A small drone's rotor has two folding blades, and the hub ties them to a 2 mm steel shaft, knurled at its end, whose tip stands 4.1 mm above the pod's flat top. The upper ball bearing is flush with that top, its inner ring 2.9 mm wide outside, and 0.1 mm of end float must remain above it. Each blade has an eye 4.9 mm high, 6 mm wide outside and 4.0 mm in the bore, must swing freely about an upright axis 6.5 mm from the shaft, pulls outward with 33 N at 9,700 rpm at 3.2 mm above the eye's lower face, and lifts 0.6 N; the shaft brings 11.9 mN m, and owners change blades themselves. At 200,000 a year, no balancing by hand is possible.

If a screw alone held each blade, 33 N would bend it in plastic at every flight. So each blade swings on a moulded post, 3.8 mm thick, and a washer-head screw down its middle only keeps the blade from lifting off. At the post's foot the stress is 33 x 3.2 / 5.3 mm³ = 20 MPa, about a third of what acetal bears. The post is 5.2 mm high, so a 4.9 mm eye keeps 0.3 mm of play under the washer. Acetal also lets the eye slide without grease.

The bore is blind and 1.91 mm wide, with limits of -0.02 and +0.045, so even the widest grips the 2 mm knurl. The shaft's tip stops 0.4 mm short of its floor; the end float is therefore set by a feeler on the bearing during pressing, and never by the bore.

A 1.2 mm roof and a skirt of 20.8 mm join the posts. The form is the same after half a turn, which balances it straight from the mould.

CAD program (FreeCAD, mm):

```python
"""Rotor hub. Its axis is the shaft's, and z = 0, the skirt's lower edge, lies 0.3 mm (HUB_GAP) above the pod's flat top."""

import math
import FreeCAD as App
import Part
from FreeCAD import Vector

WALL = 1.2
BOSS_DRAFT = 0.6
LARGE = (1.7, 1.35, 1.9, 3.5, 4.0, 5.6)
KNURL_BORE = 1.91
HUB_R, HUB_HEIGHT, HUB_GAP, HUB_PAD = 10.4, 4.4, 0.3, 0.4
HUB_BORE = 4.2
HUB_CAP = 1
END_FLOAT = 0.1  # the hub is pressed on until it just nips a slotted feeler of this thickness on the upper bearing, which is then drawn out
BLADE_PIVOT = 6.5
EYE_D, EYE_HEIGHT = 6, 4.9
EYE_PLAY = 0.3  # under the screw's washer, so that the blade swings freely
BLADE_POST = (3.8, EYE_HEIGHT + EYE_PLAY)  # on the hub: diameter, height


def lean(height, draft):
    return abs(height) * math.tan(math.radians(draft))


def rectangle(x0, x1, y0, y1, z, radius):
    """A closed wire at height z with rounded corners."""
    up = Vector(0, 0, 1)
    return Part.Wire([
        Part.makeLine(Vector(x0 + radius, y0, z), Vector(x1 - radius, y0, z)),
        Part.makeCircle(radius, Vector(x1 - radius, y0 + radius, z), up, 270, 360),
        Part.makeLine(Vector(x1, y0 + radius, z), Vector(x1, y1 - radius, z)),
        Part.makeCircle(radius, Vector(x1 - radius, y1 - radius, z), up, 0, 90),
        Part.makeLine(Vector(x1 - radius, y1, z), Vector(x0 + radius, y1, z)),
        Part.makeCircle(radius, Vector(x0 + radius, y1 - radius, z), up, 90, 180),
        Part.makeLine(Vector(x0, y1 - radius, z), Vector(x0, y0 + radius, z)),
        Part.makeCircle(radius, Vector(x0 + radius, y0 + radius, z), up, 180, 270),
    ])


def rib(x0, x1, y0, y1, tip, root, radius):
    """A rib of this outline at its tip, thickening toward its root."""
    grow = lean(root - tip, BOSS_DRAFT)
    return Part.makeLoft([rectangle(x0, x1, y0, y1, tip, radius),
                          rectangle(x0 - grow, x1 + grow, y0 - grow, y1 + grow, root, radius + grow)], True, True)


def turned(profile):
    """A solid of revolution: (radius, z) about Z."""
    points = [Vector(x, 0, z) for x, z in profile]
    face = Part.Face(Part.makePolygon(points + points[:1]))
    return face.revolve(Vector(0, 0, 0), Vector(0, 0, 1), 360)


def mirrored(*shapes):
    """These shapes on the left and on the right."""
    return [twin for shape in shapes for twin in (shape, shape.rotated(Vector(0, 0, 0), Vector(0, 0, 1), 180))]


def pilot(x, y, mouth, depth, screw):
    """The cored hole of a thread-forming screw, with a lead-in; a negative depth goes down."""
    way, r = math.copysign(1, depth), screw[1] / 2
    hole = turned([(0, -0.01 * way), (r + 0.2, -0.01 * way), (r, 0.25 * way), (r, depth), (0, depth)])
    return hole.translated(Vector(x, y, mouth))


bore, roof, pad, sole, (post, height) = KNURL_BORE / 2, HUB_HEIGHT - WALL, HUB_HEIGHT + HUB_PAD, END_FLOAT - HUB_GAP, BLADE_POST
hub = turned([(bore, sole + 0.3), (bore + 0.2, sole), (1.5, sole), (1.6, 0.2), (2.1, 0.2), (2.2, roof), (HUB_R - 1.5, roof), (HUB_R - 1.1, 0), (HUB_R, 0),
              (HUB_R - 0.3, HUB_HEIGHT - 0.6), (HUB_R - 0.9, HUB_HEIGHT), (2.2, HUB_HEIGHT), (1.8, HUB_BORE + HUB_CAP), (0, HUB_BORE + HUB_CAP), (0, HUB_BORE), (bore, HUB_BORE)])
# each blade swings on a post, which takes its pull; the screw runs through it and on into a boss under the roof
r = post / 2
pivot = turned([(0, roof + 0.5), (EYE_D / 2 - 0.2, roof + 0.5), (EYE_D / 2 - 0.2, pad), (r + 0.25, pad), (r, pad + 0.25), (r - lean(height, BOSS_DRAFT), pad + height - 0.2), (r - 0.25, pad + height), (0, pad + height)])
hub = hub.multiFuse(mirrored(rib(BLADE_PIVOT - r, HUB_R - 0.9, -r, r, 1.2, roof + 0.2, 1.4), pivot.translated(Vector(BLADE_PIVOT, 0, 0)))).removeSplitter()
for hole in mirrored(pilot(BLADE_PIVOT, 0, pad + height, 1 - pad - height, LARGE)):
    hub = hub.cut(hole)

result = hub.removeSplitter()
Part.show(result)
```
